The outer rim of a subsea clamp jaw is a stack of 20 mm aluminium slats, 40 mm apart. This part fills the gap beneath one of them. Twenty are needed a year.

Datum: the jaw's pivot, x toward the tip, y outward.
- Slats: 85 mm wide, narrowing to 64 mm at the tip. Their outer edge runs through (1315, -380), (1290, -150), (745, 200), (-90, 200) and (-175, 150).
- Five steel tubes of 25 mm pass through the stack at (1250, -178), (1000, -17), (730, 155), (320, 155) and (-75, 155). They take all clamping force.
- The metal edges should meet knocks first.
- Every kilogram counts on the ship's crane.
- Sea water to 3,000 m, about 15 K colder than the workshop.

Since the tubes take the clamping force, the filler only has to hold its place. HDPE doesn't corrode and is slightly lighter than water. The band holds some 4.4 litres: 4.2 kg in air, where aluminium would weigh 12 kg.

I rout it from 40 mm sheet, so the stock thickness sets the gap. It follows the slats' rim but starts 15 mm inside their edge, where the metal shields it. The inner edges are flush, which leaves a band 70 mm wide, narrowing to 49 mm at the tip.

Only the hole at (730, 155) is round: 25.4 mm, an easy fit on its tube. The other four are slots 25.4 mm wide and 37 mm long that point at it, because cold and depth shorten the 1,366 mm between the end tubes' holes by roughly 8 mm. In five round holes the tubes would prevent that. The strain of 0.6 % would mean about 6 MPa in the full band, or 17 kN on each end tube. Beside a round end hole only 45 mm of width would be left: 9 MPa on average and some three times that, 28 MPa, at the hole's edge, while HDPE yields at about 25 MPa. The end holes would stretch with every dive. The slots give 5.8 mm each way, and the farthest, 805 mm off, needs 4.8 mm.

The model, in CadQuery:

```python
"""Jaw spacer. The jaw's pivot lies at (-1150, 700) here, and the tip toward -X; Z = 0 is the underside."""

import math

import cadquery as cq

CUT_PLAY = 0.4
SLEEVE = 25
JAW_GAP = 40
JAW_RIM = [(-2465, 320), (-2440, 550, 60), (-1895, 900, 60), (-1060, 900, 120), (-975, 850)]
JAW_BOLTS = [(-2400, 522), (-2150, 683), (-1880, 855), (-1470, 855), (-1075, 855)]
SLAT_WIDTH = 85
JAW_RECESS = 15
SPACER_DATUM, SLOT_LENGTH = JAW_BOLTS[2], 37  # the one round hole, and the slots that let the band shrink toward it


def plate(points, thickness):
    """A plate through the points, with its corners rounded."""
    body = cq.Workplane("XY").polyline([p[:2] for p in points]).close().extrude(thickness)
    for x, y, size in (p for p in points if len(p) == 3):
        body = body.edges(cq.selectors.NearestToPointSelector((x, y, thickness / 2))).fillet(size)
    return body


def beside(path, gap):
    """The path moved to its left."""
    ways = [(cq.Vector(*b[:2]) - cq.Vector(*a[:2])).normalized() for a, b in zip(path, path[1:])]
    moved = []
    for p, a, b in zip(path, ways[:1] + ways, ways + ways[-1:]):
        shift = cq.Vector(-a.y - b.y, a.x + b.x) * (gap / (1 + a.dot(b)))
        moved.append((p[0] + shift.x, p[1] + shift.y, *p[2:]))
    return moved


def jaw_band(recess, thickness):
    inner = [(-2400, 326), *[(x, y, 40) for x, y, _ in beside(JAW_RIM, -SLAT_WIDTH)[1:3]], (-1040, JAW_RIM[3][1] - SLAT_WIDTH)]
    return plate(beside(JAW_RIM, -recess) + inner[::-1], thickness)


spacer = jaw_band(JAW_RECESS, JAW_GAP)
spacer = spacer.cut(cq.Workplane("XY").moveTo(*SPACER_DATUM).circle((SLEEVE + CUT_PLAY) / 2).extrude(JAW_GAP))
for x, y in JAW_BOLTS:
    if (x, y) != SPACER_DATUM:
        angle = math.degrees(math.atan2(SPACER_DATUM[1] - y, SPACER_DATUM[0] - x))
        slot = cq.Workplane("XY").moveTo(x, y).slot2D(SLOT_LENGTH, SLEEVE + CUT_PLAY, angle).extrude(JAW_GAP)
        spacer = spacer.cut(slot)

result = spacer
```
